Wanted: the rear cover of a 28 mm square stepper motor, which also carries the rear bearing. Datum: the stator's rear face, on the motor's axis; depths run rearward.

- Stator bore 16 H6. The air gap is 0.05 mm, so bearing and bore must agree within about 0.01 mm. The rotor, 15.9 mm across, ends 1.5 mm ahead of the datum.
- Coil ends and a circuit board fill an octagon, 24.2 mm across flats, outside a 16.8 mm circle, to a depth of 3.9 mm. An insulating film 0.25 mm thick lies behind them.
- A wire outlet, 15 mm wide and 4.8 deep, leaves through the top side.
- Bearing: 13 mm outside, 5 wide, rear face at 4.5 mm; inner ring 8.2 mm across. It pushes rearward with up to 76 N.
- The 6 mm shaft ends at 5.8 mm, and a screwdriver must reach it.
- Four countersunk M2.5 × 22 tie screws, heads 4 mm across, on a 23 mm square; tips 20.2 mm ahead of the datum.
- 600 a year, indoors.

Like any cap over a 0.05 mm air gap, this one needs spigot and bearing seat on one centre. After two milling set-ups in 6061-T6, the 15.99 mm spigot and the 13 mm seat are turned in one chucking. These stay masked when the cap is painted black.

The cap is 6.5 mm thick. Its pocket, 24.6 mm across flats, is 5 mm deep, set by the wire outlet, and opens through the top side in a 15.4 mm window. A 16.4 mm boss in the middle carries the bearing.

The seat ends in a shoulder at 4.5 mm, which takes the thrust on the outer ring. Inside it a 10.8 mm relief, 0.5 mm deep, keeps the inner ring free, and an 8 mm hole lets a screwdriver through to the shaft.

The tie screws' length puts their heads at 1.8 mm. I step the corners down to 3.5 mm and sink the heads 1.7 mm below that.

The part in CadQuery (millimetres):

```python
"""Rear cap."""

import cadquery as cq

LEAD_IN = 0.3
MOTOR_W, MOTOR_HOLES = 28, 23
FRONT_L, STACK_L, REAR_L = 7.5, 17.5, 6.5
REAR_Z = FRONT_L + STACK_L
REAR_CORNER = 2.5
NOTCH_AT, NOTCH_Z, NOTCH_EDGE = 9, 3.5, 0.6
RING_RECESS_D = 10.8
BEARING_D = 13
BEARING_W = 5
BEARINGS_Z = (2.5, 24.5)
POCKET_AF = 24.6
POCKET_R = 2
REAR_POCKET = 5
REAR_HOLE, REAR_RELIEF = 8, 0.5
TIE_HEAD = 4
TIE_HOLE, TIE_SINK_D, TIE_SUNK = 2.7, 4.1, 1.7  # sunk so that the screws' tips come 20.2 ahead of the stator's rear face
STATOR_BORE = 16
POLES = 8
SPIGOT_D = STATOR_BORE - 0.01
SPIGOT_H = 1
BOSS_D = 16.4
WINDOW_W, WINDOW_FROM = 15.4, 6
MOTOR_HOLE_XY = [(sx * MOTOR_HOLES / 2, sy * MOTOR_HOLES / 2) for sx, sy in ((1, 1), (-1, 1), (-1, -1), (1, -1))]
REAR_SEAT = BEARINGS_Z[1] + BEARING_W - REAR_Z
TIE_Z = NOTCH_Z - TIE_SUNK


def turned(points):
    """A body of revolution about z, from its (radius, z) corners."""
    return cq.Workplane("XZ").polyline(points).close().revolve(360, (0, 0), (0, 1))


def rear_pocket():
    """The rear cap's room for coils and board, with the window for the wire holder."""
    octagon = (
        cq.Workplane("XY")
        .polygon(POLES, POCKET_AF, circumscribed=True)
        .extrude(REAR_POCKET)
        .edges("|Z")
        .fillet(POCKET_R)
    )
    window = (
        cq.Workplane("XY", origin=(0, WINDOW_FROM, 0))
        .box(WINDOW_W, MOTOR_W / 2, REAR_POCKET, centered=(True, False, False))
    )
    return octagon.union(window)


spigot, boss, seat, notch, relief = SPIGOT_D / 2, BOSS_D / 2, BEARING_D / 2, MOTOR_W / 2 - NOTCH_AT, RING_RECESS_D / 2

# corners stepped down for the tie screws
notches = (
    cq.Workplane("XY", origin=(0, 0, NOTCH_Z))
    .rarray(MOTOR_W, MOTOR_W, 2, 2)
    .rect(2 * notch, 2 * notch)
    .extrude(REAR_L)
    .edges("|Z")
    .fillet(REAR_CORNER)
)
cap = (
    cq.Workplane("XY")
    .rect(MOTOR_W, MOTOR_W)
    .extrude(REAR_L)
    .edges("|Z")
    .fillet(REAR_CORNER)
    .cut(notches)
)
cap = cap.edges("|Z").edges(">Z").edges(">X or <X or >Y or <Y").fillet(NOTCH_EDGE)
cap = cap.cut(rear_pocket())
cap = cap.union(turned([(0, -SPIGOT_H), (spigot - LEAD_IN, -SPIGOT_H), (spigot, LEAD_IN - SPIGOT_H), (spigot, 0),
                        (boss, 0), (boss, REAR_POCKET), (0, REAR_POCKET)]))
cap = cap.cut(turned([(0, -SPIGOT_H), (seat + LEAD_IN, -SPIGOT_H), (seat, LEAD_IN - SPIGOT_H), (seat, REAR_SEAT), (relief, REAR_SEAT),
                      (relief, REAR_SEAT + REAR_RELIEF), (REAR_HOLE / 2, REAR_SEAT + REAR_RELIEF), (REAR_HOLE / 2, REAR_L), (0, REAR_L)]))
cap = (
    cap.copyWorkplane(cq.Workplane("XY", origin=(0, 0, TIE_Z)))
    .pushPoints(MOTOR_HOLE_XY)
    .cskHole(TIE_HOLE, TIE_HEAD, 90, depth=TIE_Z)
)
sinks = (
    cq.Workplane("XY", origin=(0, 0, TIE_Z))
    .pushPoints(MOTOR_HOLE_XY)
    .circle(TIE_SINK_D / 2)
    .extrude(TIE_SUNK)
)

result = cap.cut(sinks)
```
